A welding torch hangs beside the robot's last axis, and this bracket connects it to the collision sensor.

The sensor ends in a round stub, 30 mm in diameter and 26 mm long. The torch barrel is 36 mm in diameter and at least 70 mm long. Its axis is parallel to the stub's, 120 mm away. Both have a shoulder at the foot of the cylinder, in the same plane, for the bracket to rest on.

A fitter must be able to turn or replace the torch with one hex key, without marking either cylinder. The torch weighs 1.2 kg, and its hose may pull with 100 N at the barrel. The bracket must not slip on the stub under that. Heat and spatter are close by. One per robot, so 200 a year.

Two smooth cylinders that must come loose without marks call for split clamps, not set screws. Each end has a bore to suit, a 2 mm slit and one M6 screw across it, with its head sunk.

The hose's pull makes 100 N × 0.12 m = 12 Nm about the stub. An M6 clamp with about 9 kN in its screw holds roughly 0.15 × 2 × 9,000 × 0.015 = 40 Nm by friction.

The clamps are 30 mm thick, so they cover the whole 26 mm stub. At 46 mm wide they leave 5 mm of wall beside the torch, thin enough to close. Their undersides lie in one plane and meet the two shoulders, which sets the torch's height. Between them the bridge rises like a roof.

It is milled from a block of 6061-T6: light at the end of the arm, and both bores are cut in one set-up so their axes stay parallel. Tumbling takes off the sharp edges.

CAD program (CadQuery, mm):

```python
"""Torch holder."""

import cadquery as cq

LEAD = 0.8  # lead-in chamfer of seats
CLEAR = {3: 3.4, 4: 4.5, 5: 5.5, 6: 6.6, 8: 9, 10: 11, 12: 13.5, 16: 17.5, 20: 22}
COUNTERBORE = {4: 8, 5: 10, 6: 11, 8: 15, 10: 18, 12: 20, 16: 26, 20: 33}

SENSOR_STUB = (30, 136)
TORCH_OFFSET = 120
TORCH_D = 36
HOLDER_WIDTH = 46
HOLDER_THICK = 30
HOLDER_SLIT = 2
# corners (x, z); a third number rounds that corner
HOLDER_SIDE = [(-36, 0), (24, 0), (58, 26, 12), (94, 0), (160, 0), (160, HOLDER_THICK), (94, HOLDER_THICK, 12), (58, 58, 6), (24, HOLDER_THICK, 12), (-36, HOLDER_THICK)]
HOLDER_SCREWS = (-26, 149)

holder = (
    cq.Workplane("XZ")
    .polyline([c[:2] for c in HOLDER_SIDE])
    .close()
    .extrude(HOLDER_WIDTH / 2, both=True)
)
for x, z, *radius in HOLDER_SIDE:
    if radius:
        holder = holder.edges(cq.selectors.NearestToPointSelector((x, 0, z))).fillet(radius[0])

# bores, with their lead-ins underneath
for x, d in ((0, SENSOR_STUB[0]), (TORCH_OFFSET, TORCH_D)):
    bore = cq.Workplane("XY").center(x, 0).circle(d / 2).extrude(HOLDER_THICK + 1)
    holder = holder.cut(bore)
holder = holder.faces("<Z").edges("%CIRCLE").chamfer(LEAD)

# clamping slits
for x0, x1 in ((-40, 0), (TORCH_OFFSET, 165)):
    slit = cq.Workplane("XY").box(x1 - x0, HOLDER_SLIT, 150, centered=(False, True, False))
    holder = holder.cut(slit.translate((x0, 0, 0)))

# clamping screws: counterbored clearance on one side of the slit, thread on the other
result = (
    holder
    .copyWorkplane(cq.Workplane("ZX", origin=(0, HOLDER_WIDTH / 2, HOLDER_THICK / 2)))
    .pushPoints([(0, x) for x in HOLDER_SCREWS])
    .cboreHole(CLEAR[6], COUNTERBORE[6], 9, HOLDER_WIDTH / 2)
    .copyWorkplane(cq.Workplane("XZ", origin=(0, -HOLDER_WIDTH / 2, HOLDER_THICK / 2)))
    .pushPoints([(x, 0) for x in HOLDER_SCREWS])
    .hole(6, HOLDER_WIDTH / 2)
)
```
